A cable bundle 17.3 mm thick rises through the hollow gear at the robot's waist. The gear's input shaft spins round it at up to 4,400 rpm, so the bundle needs a guard that turns with the robot's body.

Heights count from the gear's output face, up positive. The body's floor lies on that face, 8.5 thick, with a 40 mm bore. Above it, screw heads leave a free circle of 50 mm. The spinning shaft has a 29 mm bore and runs from +1 down to -54.5, and its belt pulley reaches down to -64.5. A bought rubber bush, 32 across and 6 long, must sit at the guard's upper end and grip the bundle. Below it the bundle twists by ±170° and rubs on the guard. One per robot, 2,000 a year.

The sleeve hangs from the robot's floor and touches nothing that spins. Its tube is 27.8 mm outside, 0.6 clear of the shaft all round, and 25.5 inside, which leaves the 17.3 mm bundle room to twist. The wall is 1.15 mm.

At the top it widens to 39.96 mm for the 40 mm bore. This seat is 6.5 mm long and is bonded in. It starts 1 mm above the shaft's end. A 44 mm lip sets the height and stays inside the ring of screw heads. The bush has a 32 mm counterbore, 6 deep.

The lower end is at -72.5, 8 mm past the pulley, so the bundle can't touch the pulley's edge as it enters.

It is turned from 6061 and drilled through. The bore gets a PTFE coating against rubbing.

The model, in CadQuery:

```python
"""J1 cable sleeve. Up is +z; z = 0 lies 21 below the gear's output face, so the brief's heights are 21 less than those here."""

import cadquery as cq

LEAD = 0.5
END_LEAD = 0.3  # on the thin wall at the lower end
PLAY = 0.04

# Hollow reducer
UNIT_FACE = 21
UNIT_END = 33.5
UNIT_STUB = 1
UNIT_BORE = 29

WAY = 40
TURRET_WEB = 8.5
BUSH_OD, BUSH_BORE_LENGTH = 32, 6

# Heights
end = -UNIT_END - 18
step = UNIT_FACE + UNIT_STUB + 1
lip = UNIT_FACE + TURRET_WEB
top = lip + 2
seat = top - BUSH_BORE_LENGTH

# Radii
tube = (UNIT_BORE - 1.2) / 2
bore = (UNIT_BORE - 3.5) / 2
spigot = (WAY - PLAY) / 2
flange = (WAY + 4) / 2
bush = BUSH_OD / 2

# Lines the spinning bore of a hollow reducer; bonded into the link that the output carries. Its bore is lined with PTFE.
profile = [
    (bore + END_LEAD, end),
    (tube - END_LEAD, end),
    (tube, end + END_LEAD),
    (tube, step),
    (spigot - LEAD, step),
    (spigot, step + LEAD),
    (spigot, lip),
    (flange - LEAD, lip),
    (flange, lip + LEAD),
    (flange, top - LEAD),
    (flange - LEAD, top),
    (bush + LEAD, top),
    (bush, top - LEAD),
    (bush, seat),
    (bore + LEAD, seat),
    (bore, seat - LEAD),
    (bore, end + END_LEAD),
]

result = cq.Workplane("XZ").polyline(profile).close().revolve(360, (0, 0, 0), (0, 1, 0))
```
